The bin collects a robot vacuum's dust and is sucked empty by a station. It forms the upper half of a container that slides out of the robot's tail. 50,000 a year.

Datum: floor under the robot's centre; x right, y ahead, z up, in mm.
- Room: x ±97, y −68 to −155, rim radius 159.5. Below, an ABS water tank at z 33, joined watertight, with two 2.2 screws from below at x ±30, y −143; above, a lid at z 65.4, with hooks at x ±80 to 90 in front and ±102 to 109 in the rim, and a sprung latch at the tail, x −21 to 7, whose tip (at x 7) is pressed down 2.2.
- It closes the robot's rim out to x ±113.
- Front: dirt inlet, 43 × 15 oval at x 2.5, z 44.5; air outlet x −66 to −30, z 51 to 62. 2.4 studs: x −12.5 and 17.5, z 58.5 (inlet flap); x 73, z 46 (a tether).
- Tail: port x ±15, z 37 to 49; a soft flat flap on 2.4 studs, x ±11, z 52.3, must stay shut by itself.
- Filters: x −89.5 to −24, y −76 to −102.
- Dust: 300 ml at least.

To be joined watertight to an ABS tank, the bin is ABS too and is welded on. 

It is an open tub with 1.8 mm walls and floor. Inside, about 144 cm² less 24 for the filters leaves 120 cm²; at 30.6 mm height that is 367 ml. Two slotted posts hold the filters before the air outlet, so they lift out from above. A frame with a closed back would be plainer, but that wall would reach to 0.1 mm under the lid and shut the filters off from the air. So the back is open from x −86.5 to −27 over its full height, and a lip 3 mm wide and 1.7 mm thick on each post keeps the filters in.

The emptying flap is flat and has no spring. Its seat leans outward by 1.1 mm at the foot, so the hanging flap is bent a little and presses itself shut. Suction from the station swings it out.

The lid's hooks catch in four recesses in the outer walls, where they take no room from the dust. Thin wings continue the robot's round rim.

The tub draws upward from the mould. One slide forms the front openings and hook recesses, another the port, its seat, the ledge under the lid's latch and the groove in the rim.

The part in build123d (millimetres):

```python
"""Dust bin."""

import functools
import math
from build123d import *

DRAFT = 0.6  # degrees
PLAY = 0.3  # between mouldings that move
SMALL_PILOT = 1.75
SMALL_BOSS = 4.4
SEAM_W, SEAM_DEPTH = 0.6, 0.3  # grooves in the skin
SIDES = (1, -1)  # right, left
RIM_R = 159.5
FLOOR_Z = 10  # underside of the tank
SKIRT_X = 113  # the container's wings end 0.9 short of this
MOUTH_X = (-69, 74)
ROLLER_MID = sum(MOUTH_X) / 2
THROAT_W = 43
THROAT_Z = (37, 52)
OUTLET = (-66, -30, 51, 62)  # x and z of the bin's window to the fan
BIN_Y = -68
BIN_X = 96.7
BIN_Z, BIN_WALL, BIN_FLAT, BIN_SEAM, WING_R = (33, 65.4), 1.8, -155, 57, RIM_R - 2.4
BIN_SCREWS = [(30, -143), (-30, -143)]
FILLER_AT = (73, 21.5)
TETHER_Z = 46
PORT, FLAP_STUDS, STUD_D = (-15, 15, 37, 49), [(-11, 52.3), (11, 52.3)], 2.4  # x and z
FLAP_PRELOAD = 1.1
FLAP_HINGE = 50.3
INLET_STUDS = [(ROLLER_MID + side * 15, 58.5) for side in SIDES]
FILTER_X = (-89.5, -24)
FILTER_Y = (-76, -98, -102)
LATCH_TIP = 7
LATCH_TRAVEL = 2.2
LATCH_RIB = 1.2
LATCH_BACK = (14, 1.5)
HOOK_X = ((80, 90), (102, 109))
HOOK_L = 11
HOOK_BARB = 0.75
LIP_H = 3.2


def heading(a, b):
    return math.degrees(math.atan2(b[1] - a[1], b[0] - a[0]))


FRONT = Plane((0, 0, 0), x_dir=(1, 0, 0), z_dir=(0, -1, 0))  # sketches in x and z; its z is -y
THROAT_AT, THROAT_SIZE = (ROLLER_MID, sum(THROAT_Z) / 2), (THROAT_W, THROAT_Z[1] - THROAT_Z[0])


def rect(x0, x1, y0, y1, r=0):
    with BuildSketch() as sketch:
        with Locations(((x0 + x1) / 2, (y0 + y1) / 2)):
            Rectangle(abs(x1 - x0), abs(y1 - y0))
        if r:
            fillet(sketch.vertices(), r)
    return sketch.sketch


def grown(box, by):
    return (box[0] - by, box[1] + by, box[2] - by, box[3] + by)


def discs(places, d):
    with BuildSketch() as sketch:
        with Locations(*places):
            Circle(d / 2)
    return sketch.sketch


def disc(d, at=(0, 0)):
    return discs([at], d)


def outline(*points):
    area = sum(a[0] * b[1] - a[1] * b[0] for a, b in zip(points, points[1:] + points[:1]))
    with BuildSketch() as sketch:
        Polygon(*(points if area > 0 else points[::-1]), align=None)
    return sketch.sketch


def slot(a, b, width):
    with BuildSketch() as sketch:
        with Locations(((a[0] + b[0]) / 2, (a[1] + b[1]) / 2)):
            SlotCenterToCenter(math.dist(a, b), width, rotation=heading(a, b))
    return sketch.sketch


def oval(size, at=(0, 0), by=0.0):
    """A slot of that length along x and that height, grown by so much."""
    half = (size[0] - size[1]) / 2
    return slot((at[0] - half, at[1]), (at[0] + half, at[1]), size[1] + 2 * by)


def paired(sketch):
    """A sketch and its mirror image on the robot's other side."""
    return sketch + sketch.mirror(Plane.YZ)


def drafted(sketch, z0, z1, draft=DRAFT, on=Plane.XY):
    """The sketch, laid at z0 and drawn out to z1; it narrows on the way, or widens if the draft is negative."""
    solids = []
    for face in sketch.faces():
        solid = Solid.extrude(face.moved(Pos(0, 0, z0)), (0, 0, z1 - z0))
        if draft:
            solid = solid.draft([f for f in solid.faces() if abs(f.normal_at().Z) < 0.5], Plane((0, 0, z0), z_dir=(0, 0, z1 - z0)), draft)
        solids.append(solid.moved(on.location))
    return solids[0] if len(solids) == 1 else Part(solids)


def pad(sketch, z0, z1, draft=DRAFT, on=Plane.XY):
    add(drafted(sketch, z0, z1, draft, on))


def pocket(sketch, z0, z1, draft=DRAFT, on=Plane.XY):
    add(drafted(sketch, z0, z1, draft, on), mode=Mode.SUBTRACT)


def spun(*points, at=(0, 0)):
    """A section of (radius, z) points, revolved about an upright axis."""
    return Solid.revolve(Plane.XZ * outline(*points).face(), 360, Axis.Z).moved(Pos(*at))


def slab(z0, z1):
    return drafted(rect(-200, 200, -200, 200), z0, z1, 0)


def creases(shape, inside=True):
    """A shape's sharp inside corners, or its sharp outside edges."""
    sides = {}
    for face in shape.faces():
        for edge in face.edges():
            sides.setdefault(edge, []).append((face, edge))
    found = ShapeList()
    for (face, edge), (other, _) in (pair for pair in sides.values() if len(pair) == 2):
        first, second = face.normal_at(edge @ 0.5), other.normal_at(edge @ 0.5)
        if first.get_angle(second) > 20 and (first.cross(second).dot(edge % 0.5) < 0) == inside:
            found.append(edge)
    return found


def throat(by):
    return oval(THROAT_SIZE, THROAT_AT, by)


def bin_plan(t=0.0):
    return rect(-BIN_X + t, BIN_X - t, BIN_FLAT + t, BIN_Y - t) & disc(2 * (RIM_R - t))


@functools.cache
def bin_body(t):
    """Tank and bin in one, t inside the skin; the outside has the wings that close the body's rim."""
    wings = (disc(2 * RIM_R) - disc(2 * WING_R)) & paired(rect(BIN_X - 5, SKIRT_X - 0.9, -170, 0))
    return drafted(bin_plan(t) if t else bin_plan() + wings, BIN_Z[1], FLOOR_Z - 1)


def filter_posts():
    """The two slotted posts that take the filters; the air passes between them"""
    x0, x1 = FILTER_X
    return rect(x0 - 1.7, x1 + 1.7, FILTER_Y[2] - 1.7, BIN_Y - 1) - rect(x0, x1, FILTER_Y[2], FILTER_Y[0]) - rect(x0 + 3, x1 - 3, -110, -60)


def at_hooks(by, *points):
    """A section of (depth into the bin's wall, z) points at each of the lid's four hooks."""
    (x0, x1), (x2, x3) = HOOK_X
    front = [drafted(outline(*[(BIN_Y - a, z) for a, z in points]), side * (x0 - by), side * (x1 + by), 0, Plane.YZ) for side in SIDES]
    return front + list((spun(*[(WING_R + a, z) for a, z in points]) & drafted(paired(rect(x2 - by, x3 + by, -170, 0)), 0, 80, 0)).solids())


def bin_seam():
    return paired(rect(39, SKIRT_X, -400, 0)) - disc(2 * (RIM_R - 0.1 - SEAM_DEPTH)) - rect(-400, 400, -100, 0)


def bin_front_holes():
    return throat(0) + rect(*OUTLET, 1.5) + discs([*INLET_STUDS, (FILLER_AT[0], TETHER_Z)], STUD_D)


def flap_box(by=0.0):
    return grown((PORT[0] - 2.5, PORT[1] + 2.5, PORT[2] - 2, FLAP_STUDS[0][1] + 2.5), by)


low, high = BIN_Z
ledge, catch, seat = high - LATCH_RIB - LATCH_TRAVEL, high - HOOK_L + 2.3, BIN_FLAT + 0.4
x0, x1, foot, _ = flap_box()
with BuildPart() as tub:
    add(bin_body(0) & slab(low, high))
    add(bin_body(BIN_WALL) & slab(low + BIN_WALL, high), mode=Mode.SUBTRACT)
    add(drafted(filter_posts(), low + 1, high - 0.1, 0.5) - drafted(rect(-BIN_X, 0, BIN_Y - 5.2, 0), high - LIP_H - 0.1, high, 0))
    fillet(creases(tub.part), BIN_WALL / 2)
    pad(bin_plan(BIN_WALL + 0.5) - bin_plan(BIN_WALL + 1.6), low, low - 1.2)  # locates in the tank
    pad(discs(BIN_SCREWS, SMALL_BOSS), low - 8, low, -DRAFT)
    pocket(discs(BIN_SCREWS, SMALL_PILOT), low - 8, low, 0.5)
    pocket(bin_front_holes(), -BIN_Y - 1, -BIN_Y + 2.6, 0, FRONT)
    pocket(rect(*flap_box(PLAY), 2), -BIN_FLAT + 1, -seat, 0, FRONT)
    pad(outline((seat + 0.5, FLAP_HINGE), (seat, FLAP_HINGE), (seat - FLAP_PRELOAD, foot), (seat + 0.5, foot)), x0, x1, 0, Plane.YZ)  # the slanted seat bends the flap
    pocket(rect(*PORT, 2) + discs(FLAP_STUDS, STUD_D), -BIN_FLAT + 2, -BIN_FLAT - 2.6, 0, FRONT)
    pocket(bin_seam(), BIN_SEAM - SEAM_W / 2, BIN_SEAM + SEAM_W / 2, 0)
    add(at_hooks(PLAY, (-1, catch), (HOOK_BARB + 0.15, catch), (HOOK_BARB + 0.15, catch - 2.7), (-1, catch - 2.7)), mode=Mode.SUBTRACT)
    pad(rect(LATCH_TIP - LATCH_BACK[0], LATCH_TIP, BIN_FLAT, BIN_FLAT + LATCH_BACK[1]), high, high + BIN_WALL)  # backs the latch, and a ledge ends its travel
    pad(rect(-3, LATCH_TIP, BIN_FLAT - 1.2, BIN_FLAT + 1), ledge, ledge - 1)

result = tub.part
```
